Two worm drives in each robot need a clutch that slips at 7 N m before a tooth breaks. This hub is its core; 200 a year.

Datum: shaft axis and the worm wheel's mid-plane, + toward the mounting face.

- Shaft 20 mm, key 4 x 4 x 14 centred at +5
- Bronze wheel: bore 36 H7, 8 wide, must turn on the hub when it slips
- Behind it, from -4: a pressure plate 2.5 thick with a tongue 4.6 wide reaching in to radius 10.5, then a disc spring (50 x 25.4, 2.5 high as set, 1,680 N) and a nut M25 x 1, 3 high
- Code ring, bore 30, 5 wide, from +8; it must follow the shaft
- Thrust ring at +14, circlip at -12.5
- Read head beyond radius 18.5 from +8; worm 13.6 across, its axis at radius 30 in the mid-plane
- Runs in grease

The spring's force should close within the clutch and not reach the shaft's bearings. So flange, journal and threaded sleeve are one piece of C45, turned with bore, journal and friction face in one chucking.

The flange is 44 mm across and 3 thick. With friction on both sides of the wheel, 2 x 0.10 x 1,680 x 0.0201 = 6.8 N m, and the nut adjusts the rest. The flange ends at +7, 1 mm short of the read head.

The journal is 35.97 mm, which leaves the wheel 0.03 free. It is only 7 long in a wheel 8 wide, so the plate always clamps the wheel and never the hub.

A slit, 5 mm wide, in the M25 x 1 sleeve takes the plate's tongue; without it a slipping wheel would turn the plate, spring and nut. The sleeve is bored 0.1 larger in radius than the shaft's seat. The code ring sits on the keyed hub, so it still reads the shaft after a slip.

The model, in CadQuery:

```python
"""Clutch hub."""

import cadquery as cq

LEAD_IN = 0.5
WHEEL_W = 8
MOUNT_Z, WHEEL_HUB, HEAD_KEY = 18, (30, 14), (4, 14, 2.4)
CLUTCH_JOURNAL, CLUTCH_PLAY, CLUTCH_FLANGE, CLUTCH_THREAD, CLUTCH_SLIT, CLUTCH_NUT = (36, 7), 0.03, (44, 3), (25, 1), 5, (30, 3)
PRESSURE_PLATE_T = 2.5
SPRING_FITTED = 2.5
HEAD_BEARING = (20, 32, 7)
READER_H = 10


def turned(*profile):
    """Revolves a half section of (radius, z) about z."""
    return cq.Workplane("XZ").polyline(profile).close().revolve(360, (0, 0), (0, 1))


def keyway(width, top):
    return cq.Workplane("XY").box(top, width, 200, centered=(False, True, True))


JOURNAL_R = HEAD_BEARING[0] / 2
HEAD_KEYWAY_TOP = JOURNAL_R + 1.8
CLUTCH_SLEEVE_R, FRICTION_R, JOURNAL_END = CLUTCH_THREAD[0] / 2, CLUTCH_FLANGE[0] / 2, WHEEL_W / 2 - CLUTCH_JOURNAL[1]
PRESSURE_PLATE_AT = -WHEEL_W / 2 - PRESSURE_PLATE_T
DISC_SPRING_AT = PRESSURE_PLATE_AT - SPRING_FITTED
CLUTCH_END = DISC_SPRING_AT - CLUTCH_NUT[1] - LEAD_IN
SLIT_FLOOR = JOURNAL_END - 0.5
WHEEL_SEAT_R, CLUTCH_BACK, CODE_SEAT_R, CODE_RING_AT = (CLUTCH_JOURNAL[0] - CLUTCH_PLAY) / 2, WHEEL_W / 2 + CLUTCH_FLANGE[1], WHEEL_HUB[0] / 2, MOUNT_Z - READER_H
CLUTCH_HUB_PROFILE = [(JOURNAL_R + LEAD_IN, CLUTCH_END), (CLUTCH_SLEEVE_R - 0.7, CLUTCH_END), (CLUTCH_SLEEVE_R, CLUTCH_END + LEAD_IN), (CLUTCH_SLEEVE_R, JOURNAL_END),
                      (WHEEL_SEAT_R - LEAD_IN, JOURNAL_END), (WHEEL_SEAT_R, JOURNAL_END + LEAD_IN), (WHEEL_SEAT_R, WHEEL_W / 2),
                      (FRICTION_R - 0.3, WHEEL_W / 2), (FRICTION_R, WHEEL_W / 2 + 0.3), (FRICTION_R, CLUTCH_BACK - LEAD_IN), (FRICTION_R - LEAD_IN, CLUTCH_BACK),
                      (CODE_SEAT_R + 2, CLUTCH_BACK), (CODE_SEAT_R + 2, CODE_RING_AT), (CODE_SEAT_R, CODE_RING_AT), (CODE_SEAT_R, WHEEL_HUB[1] - LEAD_IN), (CODE_SEAT_R - LEAD_IN, WHEEL_HUB[1]),
                      (JOURNAL_R + LEAD_IN, WHEEL_HUB[1]), (JOURNAL_R, WHEEL_HUB[1] - LEAD_IN), (JOURNAL_R, JOURNAL_END), (JOURNAL_R + 0.1, SLIT_FLOOR), (JOURNAL_R + 0.1, CLUTCH_END + LEAD_IN)]


def make_clutch_hub():
    """Keyed on the shaft, bore 20 H7. The slit in its threaded sleeve takes the pressure plate's tongue, and the sleeve is bored clear of the shaft"""
    slit = (
        cq.Workplane("XY", origin=(0, 0, CLUTCH_END))
        .box(CLUTCH_SLEEVE_R + 1, CLUTCH_SLIT, SLIT_FLOOR - CLUTCH_END, centered=(False, True, False))
    )
    return turned(*CLUTCH_HUB_PROFILE).cut(keyway(HEAD_KEY[0], HEAD_KEYWAY_TOP)).cut(slit)


result = make_clutch_hub()
```
